In the middle of a turning temperature knob sits a round key for the seat heater, with a lit symbol and three level indicators. The key itself never turns. Take r from the axis and z from the flange face, positive to the front.

Round it is a ring of inner radius 15.95, its face at z 19. The key's slider has its top at z 17.2, with a well of 16.8 × 9.2 mm that narrows by 0.5° a side. Barbs 1.1 mm wide stand on its short walls, 11 mm down, reaching in 0.5 mm with a catch that slopes by 0.25 mm.

Three light pipes come from behind at r 12.1, at 0 and ±35.5° from twelve o'clock. Their heads are 2.3 mm wide, 29.2° long and 2.8 mm high. A 3 mm rod below each head needs a stop at z 16.0.

After 1.7 mm the key must land on the knob's ledge: z 8, r 14.0 to 17.15, broken by four 8.05 mm slots. It takes 100 N. 600,000 a year.

Symbol and paint ask for translucent PC, moulded, painted and lasered. The cap has a radius of 15.4 mm, 0.55 mm clear of the ring, and its 1.8 mm top ends flush with it at z 19.

A deep skirt, 1.2 mm thick, reaches to z 9.7 and lands on the ledge after 1.7 mm. With the slots taken off, about 73 mm² carries 100 N at 1.4 MPa, whichever way the knob is turned.

Behind the top is a block 1.2 mm thick, so the three windows are 3 mm deep and guide the pipes' heads. Each window is 2.4 mm wide. The 3 mm rod cannot pass it and stops at z 16.0. The windows are 29° long, so the heads are tight only at their ends. The webs between them are just 1.4 mm wide and should not be stretched.

Two legs, 1.3 mm thick and 0.03 mm oversize a side, wedge into the slider's well and snap over its barbs.

CAD program (FreeCAD, mm):

```python
"""Seat key."""

import FreeCAD as App
import Part
from FreeCAD import Vector
from math import cos, radians, sin, tan

FINE = 0.5  # degrees: on ribs and guides
PLAY, GRIP = 0.2, 0.03  # across a running fit, and the crush on each side of a tight one
CAP_T = 1.8
TRAVEL = 1.7
SEAT_WELL = (18.6, 11)
WELL_T = 0.9
CATCH = 11
BARB_W = 1.1
DROP = 0.25
EYE_H = 1.9
LEG_T = 1.3
KNOB_H = 19
SEAT_R, SEAT_FLAT_R, SEAT_WINDOW_R, SEAT_WINDOW_SPAN, SEAT_WINDOW_TURN, SOCKET_H = 15.4, 13.9, (10.9, 13.3), 29, 35.5, 1.2
SNAP_Z = 8


def polar(radius, angle):
    """A point at an angle from twelve o'clock."""
    return radius * sin(radians(angle)), radius * cos(radians(angle))


SEAT_UNDER = KNOB_H - CAP_T
SEAT_SKIRT = SNAP_Z + TRAVEL
SEAT_LEGS = (SEAT_WELL[0] - 2 * WELL_T, SEAT_WELL[1] - 2 * WELL_T)
SEAT_TURNS = (-SEAT_WINDOW_TURN, 0, SEAT_WINDOW_TURN)


def spin(*profile):
    """Revolves a profile of (radius, height) points."""
    points = [Vector(radius, 0, height) for radius, height in profile]
    face = Part.Face(Part.makePolygon(points + points[:1]))
    return face.revolve(Vector(0, 0, 0), Vector(0, 0, 1), 360)


def sector(z, inner, outer, span, turn=0):
    """Part of a ring at a level, centred on an angle from twelve o'clock."""
    start, end = turn - span / 2, turn + span / 2
    a, b, c = (Vector(*polar(inner, angle), z) for angle in (start, turn, end))
    d, e, f = (Vector(*polar(outer, angle), z) for angle in (end, turn, start))
    outline = [Part.Arc(a, b, c), Part.LineSegment(c, d), Part.Arc(d, e, f), Part.LineSegment(f, a)]
    return Part.Face(Part.Wire([curve.toShape() for curve in outline]))


def eye_level(catch):
    """The middle of a latch window whose lower edge presses on a sloping catch."""
    return catch - DROP + GRIP + EYE_H / 2


def legs(size, root, catch):
    """Two latch legs that wedge into a well of that size, each with a window for a barb."""
    span, width = (side + 2 * GRIP for side in size)
    tip = catch - 1.6
    inset = (root - tip) * tan(radians(FINE))
    x, y = LEG_T / 2, width / 2
    # the wedge tapers along its Y, which is then turned up to Z
    leg = Part.makeWedge(
        inset - x, tip, inset - y, -y, -x,
        x - inset, root, y - inset, y, x,
    ).rotated(Vector(0, 0, 0), Vector(1, 0, 0), 90)
    offset = Vector((span - LEG_T) / 2, 0, 0)
    eye = Part.makeBox(
        2 * span,
        BARB_W + PLAY,
        EYE_H,
        Vector(-span, -(BARB_W + PLAY) / 2, eye_level(catch) - EYE_H / 2),
    )
    return leg.translated(-offset).fuse(leg.translated(offset)).cut(eye)


part = spin(
    (0, KNOB_H),
    (0, SEAT_UNDER),
    (SEAT_R - 1.3, SEAT_UNDER),
    (SEAT_R - 1.2, SEAT_SKIRT),
    (SEAT_R, SEAT_SKIRT),
    (SEAT_R - 0.08, KNOB_H - 0.9),
    (SEAT_FLAT_R, KNOB_H),
)

# sockets for the light pipes
part = part.fuse(
    sector(SEAT_UNDER, SEAT_WINDOW_R[0] - 1, SEAT_R - 1, 3 * SEAT_WINDOW_TURN + 3).extrude(Vector(0, 0, -SOCKET_H))
)
for angle in SEAT_TURNS:
    part = part.cut(
        sector(SEAT_UNDER - SOCKET_H, *SEAT_WINDOW_R, SEAT_WINDOW_SPAN, angle).extrude(Vector(0, 0, SOCKET_H + CAP_T))
    )

part = part.fuse(legs(SEAT_LEGS, SEAT_UNDER, SEAT_UNDER - CATCH))

result = part.removeSplitter()
Part.show(result)
```
